- Top half of a pump casing that swings by half a turn on its axis, moved only by the water.
- Datum: the joint face, on the pump axis.
- Lower half: 39.5 mm in radius, nozzle 33 mm wide out to 54 mm radius, 2.5 mm walls, nozzle floor 9.5 mm below the joint. Its screw bosses are at 44.6 mm radius (30, 150, 230, 310°, nozzle at 90°), each with a 5.4 mm recess 1 mm deep, for 2.9 mm screws.
- The fixed head above has a 10.5 mm socket from 17 mm up, with a stop pip at 21.4 mm. Pressure lifts the casing against it.
- The motor shaft's M3 stud ends 13.5 mm above the joint, turning.
- A 12 mm test finger mustn't reach the impeller through the nozzle, and the jet should leave straight.
- Chlorinated water. 60,000 a year.

Two things are asked of the nozzle, straight flow and no fingers, and the same two baffles do both. They are 2 mm thick and 12 mm long, hang from the roof and end 1 mm above the nozzle's floor. They stand 10 mm apart, so no gap is wider than 8.5 mm.

The casing turns in the head on a trunnion 10 mm across and 5 mm high, with 0.25 mm of play a side. Its top stands 0.4 mm under the pip, which is all the lift that the pressure gets. A small radius keeps friction torque low.

The roof's inside lies 13.5 mm above the joint, level with the end of the turning stud. So I core the trunnion 6 mm wide, which gives the stud 5.5 mm of room above.

It is moulded in ABS with 2.5 mm walls. Four flanges carry the screws, and short spigots under them centre the halves. The trunnion needs no slide, since it points along the draw.

The model, in build123d:

```python
"""Upper volute. The origin is on the pump axis, 129 mm below the joint face; z points up, and the nozzle is on +y."""

from functools import cache
from math import cos, radians, sin, tan
from build123d import *

THIN_WALL = 2.5
RIB = 2
DRAFT, RIB_DRAFT = 1, 0.5
CLEAR = 3.2
BOSS = 7
VOLUTE_R = 39.5
VOLUTE_SPLIT_Z = 129
VOLUTE_TOP_Z = 145
NOZZLE_W = 33
NOZZLE_R = 54
VOLUTE_EAR_R, VOLUTE_EARS, TRUNNION_D, TRUNNION_Z = 44.6, (30, 150, 230, 310), 10, 150
NOZZLE_FLOOR_Z = 119.5
BAFFLE_PITCH = 10  # the gaps between the nozzle's baffles keep a finger out


def polar(radius, angle):
    return radius * cos(radians(angle)), radius * sin(radians(angle))


def turned_to(angles, radius=0, z=0):
    """Places round the z axis, each with its x pointing outward."""
    return [Rot(0, 0, angle) * Pos(radius, 0, z) for angle in angles]


VOLUTE_SCREWS = [polar(VOLUTE_EAR_R, angle) for angle in VOLUTE_EARS]


def drafted(sketch, z0, z1, angle=DRAFT):
    """The outline at height z0, drawn out to z1; it narrows on the way by the draft angle."""
    with BuildPart() as prism:
        extrude(sketch, amount=abs(z1 - z0), dir=(0, 0, 1 if z1 > z0 else -1))
        if angle:
            draft([side for side in prism.faces() if abs(side.normal_at().Z) < 0.5], Plane.XY, angle if z1 > z0 else -angle)
    return prism.part.moved(Location((0, 0, z0)))


def turned(*points):
    """The (radius, z) outline, revolved about z."""
    with BuildPart() as body:
        with BuildSketch(Plane.XZ):
            with BuildLine():
                Polyline(*points, close=True)
            make_face()
        revolve(axis=Axis.Z)
    return body.part


def peg(d, z0, z1, angle=DRAFT):
    """A boss or core pin that is d across at z0 and narrows toward z1."""
    return turned((0, z0), (d / 2, z0), (d / 2 - abs(z1 - z0) * tan(radians(angle)), z1), (0, z1))


def oblong(width, length, radius=0, at=(0, 0)):
    with BuildSketch() as outline:
        with Locations(at):
            RectangleRounded(width, length, radius) if radius else Rectangle(width, length)
    return outline.sketch


def volute_plan(inset):
    """A teardrop with its nozzle on +y, set in by inset; set in, it runs out through the nozzle's mouth."""
    half, reach = NOZZLE_W / 2 - inset, NOZZLE_R + 4 * bool(inset)
    with BuildSketch() as outline:
        Circle(VOLUTE_R - inset)
        Rectangle(2 * half, reach + 5, align=(Align.CENTER, Align.MIN))
        Circle(reach, mode=Mode.INTERSECT)
        fillet([v for v in outline.vertices() if 10 < v.Y < VOLUTE_R], 15 + inset)
    return outline.sketch


def volute_ears(width, z1):
    """The flanges or ribs that tie the screw bosses to the wall, from the joint face to z1."""
    with BuildPart() as ears:
        with Locations(*turned_to(VOLUTE_EARS, VOLUTE_EAR_R - 3.3)):
            add(drafted(oblong(6.6, width), VOLUTE_SPLIT_Z, z1))
    return ears.part


@cache
def make_upper_volute():
    roof = VOLUTE_TOP_Z - THIN_WALL
    with BuildPart() as volute:
        add(drafted(volute_plan(0), VOLUTE_SPLIT_Z, VOLUTE_TOP_Z))
        add(volute_ears(BOSS + 0.6, VOLUTE_SPLIT_Z + THIN_WALL))
        with Locations(*VOLUTE_SCREWS):
            add(peg(BOSS + 1, VOLUTE_SPLIT_Z, VOLUTE_SPLIT_Z + THIN_WALL))
            add(peg(5.2, VOLUTE_SPLIT_Z, VOLUTE_SPLIT_Z - 0.9, 8))
            add(peg(CLEAR, VOLUTE_SPLIT_Z - 2, VOLUTE_SPLIT_Z + 4, 0), mode=Mode.SUBTRACT)
        add(drafted(volute_plan(THIN_WALL), VOLUTE_SPLIT_Z - 1, roof), mode=Mode.SUBTRACT)
        with GridLocations(BAFFLE_PITCH, 0, 2, 1):  # the baffles take the swirl
            add(drafted(oblong(RIB, 12, 0.8, (0, NOZZLE_R - 7)), roof, NOZZLE_FLOOR_Z + 1, RIB_DRAFT))
        add(peg(TRUNNION_D, VOLUTE_TOP_Z, TRUNNION_Z))
        add(peg(TRUNNION_D - 4, roof, TRUNNION_Z - 2), mode=Mode.SUBTRACT)
    return volute.part


result = make_upper_volute()
```
